- Keeps a 58 inch monitor on a ceiling arm from being struck, and gives staff something to pull it by.
- Datum: the monitor's centre for y (across) and z (up), the column's axis for x, with −x toward the viewer.
- The monitor is 1,350 × 800 mm and reaches from x = −67 to 20.
- Two steel plates, 114 × 74 mm, face outward at y = ±385, centred at x = 0, z = 450. They carry the guard, and each has a vent hole at x = −20.
- The guard must not hide the picture or stand in front of the screen.
- Fingers must fit between it and the monitor.
- Load: 200 N, push or pull, at the bottom.
- Wiped with disinfectant; no sharp ends.
- 400 a year.

I run one tube all round the monitor, from plate to plate. It is 32 × 2 mm, a comfortable grip, in S235, which bends and welds easily.

From the plates it goes out to y = ±720, down to z = −455 and across. That leaves 29 mm beside the monitor, 34 mm above and 39 mm below for fingers. Its centre lies at x = −20, over the vent holes and well behind the screen's face.

With 200 N at the bottom each upright carries 100 N over 905 mm, or 90 Nm. On 1,330 mm³ that is 68 MPa, against a yield of 235 MPa.

All four bends have the same 80 mm radius, so one bending die makes the whole part. The only cut ends are welded to the plates, and the guard is powder coated with the frame.

The model, in build123d:

```python
"""Monitor guard. The origin is on the column's axis, 885 over the monitor's centre."""

from build123d import *

RAIL_Z = 2670  # underside of the ceiling rails, over the floor
RAIL_H = 120
Y = Vector(0, 1, 0)
BRIDGE_Z = RAIL_Z - 20 - RAIL_H
MONITOR_W = 1350
MONITOR_H = 800
MONITOR_Z = 1645 - BRIDGE_Z
YOKE_Z = MONITOR_Z + MONITOR_H / 2 + 10
YOKE_L = 760
YOKE_H = 80
GUARD_D, GUARD_T, GUARD_R, GUARD_X, GUARD_Y, GUARD_LOW = 32, 2, 80, -20, MONITOR_W / 2 + 45, MONITOR_Z - MONITOR_H / 2 - 55


def guard_path():
    high, start = YOKE_Z + YOKE_H / 2, YOKE_L / 2 + 5
    return [(GUARD_X, y, z) for y, z in ((start, high), (GUARD_Y, high), (GUARD_Y, GUARD_LOW), (-GUARD_Y, GUARD_LOW), (-GUARD_Y, high), (-start, high))]


with BuildPart() as guard:
    with BuildLine():
        FilletPolyline(*guard_path(), radius=GUARD_R)
    with BuildSketch(Plane(guard_path()[0], z_dir=Y)):
        Circle(GUARD_D / 2)
        Circle(GUARD_D / 2 - GUARD_T, mode=Mode.SUBTRACT)
    sweep()

result = guard.part
```
